This cover closes a pool robot's dry drum and carries its two pumps at 3 m depth, where water loads it with 490 N. From the drum's axis and the pool floor, the drum's flange, 84 mm in radius, meets it at z 92.1 with twelve 3.5 mm screws at 79.5 mm radius round a 142 x 2.5 mm O-ring. The flange is 4 mm thick round a 140 mm bore, and has a 4.8 mm dowel hole on the screws' circle at 15°. Motors hang below z 94 at (±39, 0) on 13 mm pilots and M3 screws at y ±12.5, put in from the wet side with 7.5 mm sealing washers under their heads; each 5 mm shaft passes two 12 x 4 mm lip seals to a pump barrel, 53 mm outside, that starts at z 105. Four 7.2 mm shell bosses end at z 120, at 86 mm radius and ±40° and ±135°; a six-wire lead rises on the axis into a 17.4 mm socket from z 131; 3 mm electrodes sit at (±20, −56). 50,000 a year.

Stiffness governs, because a dished cover tilts the pump shafts. A plain 3 mm disc of 72 mm radius, clamped at its edge, would sag 0.029 x 72⁴ / (64 x 5,900) = 2 mm. So the 3 mm plate gets ribs: two spines 20 mm high that run into the neck, two cross ribs of 9 mm and two shallow ones below.

PC-ABS is tough and moulds all the bosses in one shot.

The O-ring groove is 1.9 mm deep, for 24% squeeze, and a spigot with a lead-in centres the drum. An off-pitch dowel allows only one position.

Each shaft boss has a straight 12 mm bore, 8 mm deep, for two seals in tandem. Four fins round it centre the barrel and partly guard the 8 mm gap under it.

Hollow pillars reach the shell's bosses. The neck has a 12 mm bore for the lead and steps from 17.2 to 15 mm, where an O-ring seals it in the socket. Wells under the electrodes hold potting.

CAD program (CadQuery, mm):

```python
"""Housing lid."""

import math
import cadquery as cq

UNIT_WALL = 3
DRAFT = 0.6
LARGE_PILOT = 2.8
LARGE_CLEAR = 4
LARGE_BOSS = 7.2


def pairs(*places):
    return [(x, side * y) for x, y in places for side in (1, -1)]


def round_about(radius, count, start=0.0):
    return [(radius * math.cos(a), radius * math.sin(a)) for a in (math.radians(start + 360 * k / count) for k in range(count))]


HEAD_R = 73
LID_Z = 94
LID_TOP = LID_Z + UNIT_WALL
SEAL_BORE = 142
SEAL_DEPTH = 1.9
SEAL_GROOVE = 3.3
FLANGE_R, FLANGE_T, FLANGE_Z = 84, 4, LID_Z - SEAL_DEPTH
LID_SCREWS, DOWEL, DOWEL_D = round_about(79.5, 12), round_about(79.5, 1, 15), 4.4  # the dowel lets the housing on one way only
PILLAR_R, PILLAR_TURNS, PILLAR_Z = 86, (40, -40, 135, -135), 120  # uneven, so that the lid fits the shell one way only
UNIT_SCREWS = [round_about(PILLAR_R, 1, turn)[0] for turn in PILLAR_TURNS]
PUMP_X = 39
MOTOR_PILOT = 13
MOTOR_HOLES = 25
SHAFT_D = 5
PUMPS = [(PUMP_X, 0), (-PUMP_X, 0)]
MOTOR_SCREWS = pairs(*[(x, MOTOR_HOLES / 2) for x, _ in PUMPS])
LIP_SEAL, LIP_SEALS = (12, 4), 2  # rotary shaft seals 5 x 12 x 4, in tandem and packed with grease; the impeller's hub covers them
BARREL_R = 24.8
BARREL_Z = 105
DUCT_WALL = 2
NECK_D = 17.2
NECK_TIP_D = 15
NECK_BORE = 12
NECK_STEP_Z = 134
NECK_TOP_Z = 138
ELECTRODES, ELECTRODE_D = [(20, -56), (-20, -56)], 3
SPINE_X, SPINE_H, CROSS_RIB_Y, CROSS_RIB_H, UNDER_RIB_Y = 6.5, 20, 44, 9, 25  # the lid's ribs


def pins(places, d, tip, root, draft=DRAFT):
    """Upright bosses or holes, d across at the level of their tip and growing by the draft toward their root."""
    points = cq.Workplane("XY", origin=(0, 0, tip)).pushPoints(places)
    if not draft:
        return points.circle(d / 2).extrude(root - tip)
    wide = d / 2 + abs(root - tip) * math.tan(math.radians(draft))
    cone = cq.Solid.makeCone(d / 2, wide, abs(root - tip), cq.Vector(0, 0, 0), cq.Vector(0, 0, root - tip))
    return points.eachpoint(lambda at: cone.moved(at), True)


def rib(length, thick, tip, root, draft=DRAFT):
    """An upright rib or block along X, of that size at its tip and growing by the draft toward its root."""
    grow = 2 * abs(root - tip) * math.tan(math.radians(draft))
    return (
        cq.Workplane("XY", origin=(0, 0, tip))
        .rect(length, thick)
        .workplane(offset=root - tip)
        .rect(length + grow, thick + grow)
        .loft(ruled=True)
    )


def arched_rib(length, crest, height):
    """A rib on the lid, which falls from its crest to both ends."""
    return (
        cq.Workplane("XY", origin=(0, 0, LID_TOP))
        .rect(length, 2.2)
        .workplane(offset=2)
        .rect(length - 1, 2.15)
        .workplane(offset=height - 2)
        .rect(crest, 2.2 - height / 45)
        .loft(ruled=True)
    )


def make_lid():
    """Ribbed for the 490 N that 3 m of water put on it. The O-ring lies in a groove round its spigot."""
    seal_top, rib_z, spigot_z, spigot_d = LID_TOP + LIP_SEALS * LIP_SEAL[1], LID_Z - 3.9, FLANGE_Z - 3, 2 * (HEAD_R - UNIT_WALL) - 0.5
    groove_r = SEAL_BORE / 2

    lid = (
        cq.Workplane("XY", origin=(0, 0, LID_Z))
        .circle(FLANGE_R)
        .extrude(UNIT_WALL)
        .pushPoints(UNIT_SCREWS)
        .circle(7)
        .extrude(UNIT_WALL)
    )

    # the groove's outer wall and the screws' pads, which seat on the housing
    seat = (
        cq.Workplane("XY", origin=(0, 0, LID_Z))
        .circle(groove_r + SEAL_GROOVE + 1.8)
        .circle(groove_r + SEAL_GROOVE)
        .extrude(-SEAL_DEPTH)
        .pushPoints(LID_SCREWS)
        .circle(4)
        .extrude(-SEAL_DEPTH)
    )

    # the spigot, with its lead-in and the groove's inner wall
    r = spigot_d / 2
    spigot = (
        cq.Workplane("XZ")
        .polyline([
            (r - 1.9, LID_Z),
            (r - 1.8, spigot_z),
            (r - 0.8, spigot_z),
            (r - 0.02, spigot_z + 1.2),
            (r, FLANGE_Z + 0.2),
            (groove_r, FLANGE_Z + 0.2),
            (groove_r, LID_Z),
        ])
        .close()
        .revolve(360, (0, 0, 0), (0, 1, 0))
    )
    lid = lid.union(seat).union(spigot)

    spine = arched_rib(152, 60, SPINE_H).rotate((0, 0, 0), (0, 0, 1), 90)
    cross_rib = arched_rib(124, 60, CROSS_RIB_H)
    under_rib = rib(2 * math.sqrt(68.4**2 - UNDER_RIB_Y**2), 1.8, rib_z, LID_Z)
    for s in (1, -1):
        lid = (
            lid.union(spine.translate((s * SPINE_X, 0, 0)))
            .union(cross_rib.translate((0, s * CROSS_RIB_Y, 0)))
            .union(under_rib.translate((0, s * UNDER_RIB_Y, 0)))
        )

    lid = (
        lid.union(pins([(0, 0)], NECK_D, NECK_STEP_Z, LID_TOP))
        .union(pins([(0, 0)], NECK_TIP_D, NECK_TOP_Z, NECK_STEP_Z))
        .union(pins(DOWEL, DOWEL_D, FLANGE_Z - FLANGE_T, LID_Z))
        .union(pins(PUMPS, LIP_SEAL[0] + 4.4, seal_top, LID_TOP, 1))
        .union(pins(UNIT_SCREWS, 11.4, PILLAR_Z + 1.5, LID_TOP))
        .union(pins(ELECTRODES, 7, LID_Z - 5, LID_Z, 1.5))
        .union(pins(LID_SCREWS, LARGE_BOSS, FLANGE_Z + 12.2, LID_TOP))
    )

    # guard fins, which also centre the duct's barrel
    fin = (
        rib(9, 1.8, BARREL_Z - 0.3, LID_TOP)
        .translate((BARREL_R + 0.7, 0, 0))
        .union(rib(2.2, 1, BARREL_Z + 3, BARREL_Z - 0.3, 6).translate((BARREL_R + DUCT_WALL + 1.55, 0, 0)))
    )
    for x, y in PUMPS:
        for turn in range(45, 360, 90):
            lid = lid.union(fin.rotate((0, 0, 0), (0, 0, 1), turn).translate((x, y, 0)))

    lid = (
        lid.cut(pins([(0, 0)], NECK_BORE, NECK_TOP_Z, LID_Z, 1))
        .cut(pins(UNIT_SCREWS, 7.4, PILLAR_Z - 3, LID_Z))
        .cut(pins(UNIT_SCREWS, LARGE_CLEAR, PILLAR_Z, PILLAR_Z - 3, 0))
        .cut(pins(UNIT_SCREWS, LARGE_BOSS + 0.5, PILLAR_Z, PILLAR_Z + 1.5, 25))  # they centre the pillars on the shell's bosses
        .cut(pins(PUMPS, LIP_SEAL[0], LID_TOP, seal_top, 0))
        .cut(pins(PUMPS, MOTOR_PILOT + 0.1, LID_Z + 1.4, LID_Z, 0))
        .cut(pins(PUMPS, SHAFT_D + 1.5, LID_Z + 1.4, LID_TOP, 0))
        .cut(pins(MOTOR_SCREWS, 3.2, LID_Z, LID_TOP, 0))
        .cut(pins(LID_SCREWS, LARGE_PILOT, FLANGE_Z + 10.2, FLANGE_Z))
        .cut(pins(ELECTRODES, ELECTRODE_D + 0.1, LID_Z, LID_TOP, 0))
        .cut(pins(ELECTRODES, ELECTRODE_D + 0.1, LID_Z, LID_Z - 5, 3))  # wells for the potting
    )

    mouths = ((LIP_SEAL[0] / 2, seal_top), (NECK_TIP_D / 2, NECK_TOP_Z), (DOWEL_D / 2, FLANGE_Z - FLANGE_T))
    return (
        lid.edges("%CIRCLE")
        .filter(lambda e: any(abs(e.radius() - r) + abs(e.Center().z - z) < 0.1 for r, z in mouths))
        .chamfer(0.5)
    )


result = make_lid()
```
